Data tape 12.65 mm wide is wrapped once round a pin's 1.6 mm barrel, under an elastomer liner with a 0.6 mm wall that covers 300 degrees. Something must press the liner on the tape for good, so that a pull of 1 N can't draw it out, and leave a gap for the tape to run off. The barrel is 12.9 mm long between two 3 mm collars, and nothing may stand out beyond them, since the pin passes through narrow guides. It is fitted from the side after winding, 2,000,000 times a year.

A closed ring can't go on from the side, so I make an open one and close it in place. Stainless 304 strip, 0.2 mm thick, is sheared and bent to a U, pushed over the liner and crimped round it. The annealed grade takes the bend and stays shut.

Crimped, it is 2.6 mm inside, which squeezes the liner's wall by 0.1 mm, or 17%, before counting the tape. With the liner at 300 degrees, that would leave the tape no gap: an elastomer keeps its volume, so the liner would spread to 300 x (1.4² - 0.8²) / (1.3² - 0.8²) = 377 degrees, more than the full turn, and swell into the clip's mouth. So I ask the liner's designer to cut it to 240 degrees; squeezed, it then covers 302 and leaves 58 open. The clip is drawn for that liner: its own mouth, 30 degrees wide, lies within the gap. Outside it measures 3.0 mm, level with the collars. At 12.6 mm long it leaves 0.15 mm at each end.

It wraps 330 degrees. The mouth that remains is 2 x 1.3 x sin 15° = 0.67 mm wide: ample for the tape once the liner is cut back, but less than half the barrel's diameter, so the clip can't pull off sideways. The strip is as wide as the clip is long, so shearing leaves no side scrap.

CAD program (FreeCAD, mm):

```python
"""Tape clip."""

import math
import FreeCAD as App
import Part
from FreeCAD import Vector

BARREL_D = 1.6
LINER_T = 0.6
LINER_SQUEEZE = 0.1
CLIP_T = 0.2
CLIP_L = 12.6
CLIP_WRAP = 330
CLIP_R = BARREL_D / 2 + LINER_T - LINER_SQUEEZE


def slit_tube(r, wall, wrap):
    base = Vector(0, 0, -CLIP_L / 2)
    axis = Vector(0, 0, 1)
    outer = Part.makeCylinder(r + wall, CLIP_L, base, axis, wrap)
    inner = Part.makeCylinder(r, CLIP_L, base, axis)
    return outer.cut(inner).rotated(Vector(0, 0, 0), axis, -wrap / 2)


def make_tape_clip(crimped=True):
    """Crimped shut over the liner; a U as it leaves the die."""
    if crimped:
        return slit_tube(CLIP_R, CLIP_T, CLIP_WRAP)
    leg = math.radians(CLIP_WRAP - 180) * (CLIP_R + CLIP_T / 2) / 2
    legs = [
        Part.makeBox(leg, CLIP_T, CLIP_L, Vector(-leg, y, -CLIP_L / 2))
        for y in (-CLIP_R - CLIP_T, CLIP_R)
    ]
    return slit_tube(CLIP_R, CLIP_T, 180).multiFuse(legs).removeSplitter()


result = make_tape_clip()
Part.show(result)
```
